- Carries one pole's pair of blades on the shaft of a hand-worked 10 kV earthing switch, and swings through 90°.
- Shaft: steel, 25.4 mm bright bar. All radii are from its axis.
- Blades: two copper bars 31.75 mm wide, one on each face of the arm, held by M8 bolts at radii 40 and 70 mm.
- The blades close on both sides of a fixed tongue 6.35 mm thick, and must lie parallel on it.
- Torque: 250 N on a 290 mm handle gives 72.5 N m. If one pole jams, its arm takes all of it.
- Fault current: 12.5 kA passes from the blades through the arm to the shaft.
- Place: a ventilated outdoor cabinet, sometimes damp.
- Three poles a switch, 360 arms a year.

The arm is also the spacer between the blades. I cut it from 6.35 mm plate, the thickness of the tongue, so the blades stay parallel when they close. S235 welds to the steel shaft. Left bare, it would rust against the copper blades when the cabinet is damp, so the shaft is zinc plated, 8 µm thick, once its three arms are welded on.

The arm is 31.75 mm wide, like the blades, and supports them across their full width out to radius 70, where its end begins to round. Two 9 mm holes take the bolts. With the whole torque on one arm, the section beside the hub bears 72,500 / 1067 = 68 MPa.

A 48 mm hub leaves 11 mm of steel round the bore. The bore is finished to 25.48 mm after laser cutting, so that the arm slides along the bright bar to its pole before it is welded.

In a fault the same section carries 12,500 / 202 = 62 A/mm². That heats steel by roughly 160 K a second, so the fault test has to confirm it.

CAD program (FreeCAD, mm):

```python
"""Earth arm."""

import FreeCAD as App
import Part
from FreeCAD import Vector

PLATE_6 = 6.35
CLEAR = {4: 4.5, 5: 5.5, 6: 6.6, 8: 9, 10: 11, 12: 13.5, 16: 17.5, 20: 21}  # clearance holes
RUN_FIT = 0.08
BLADE_W = 31.75
SHAFT_D = 25.4
EARTH_BOLTS = (40, 70)
HUB_D = 48
HUB_BORE = SHAFT_D + RUN_FIT  # bored, as the shafts stay bright bar


def shaft_arm(hub, reach, w, thick, *holes):
    """An arm along X with a hub round the shaft."""
    r = w / 2
    start, end = Vector(0, -r, 0), Vector(reach, -r, 0)
    end_top, start_top = Vector(reach, r, 0), Vector(0, r, 0)
    outline = Part.Wire([
        Part.LineSegment(start, end).toShape(),
        Part.Arc(end, Vector(reach + r, 0, 0), end_top).toShape(),
        Part.LineSegment(end_top, start_top).toShape(),
        Part.LineSegment(start_top, start).toShape(),
    ])
    blade = Part.Face(outline).extrude(Vector(0, 0, thick))
    arm = Part.makeCylinder(hub / 2, thick).fuse(blade).removeSplitter()
    for d, x in ((HUB_BORE, 0), *holes):
        arm = arm.cut(Part.makeCylinder(d / 2, thick + 2, Vector(x, 0, -1)))
    return arm


result = shaft_arm(HUB_D, EARTH_BOLTS[1], BLADE_W, PLATE_6, *[(CLEAR[8], r) for r in EARTH_BOLTS])
Part.show(result)
```
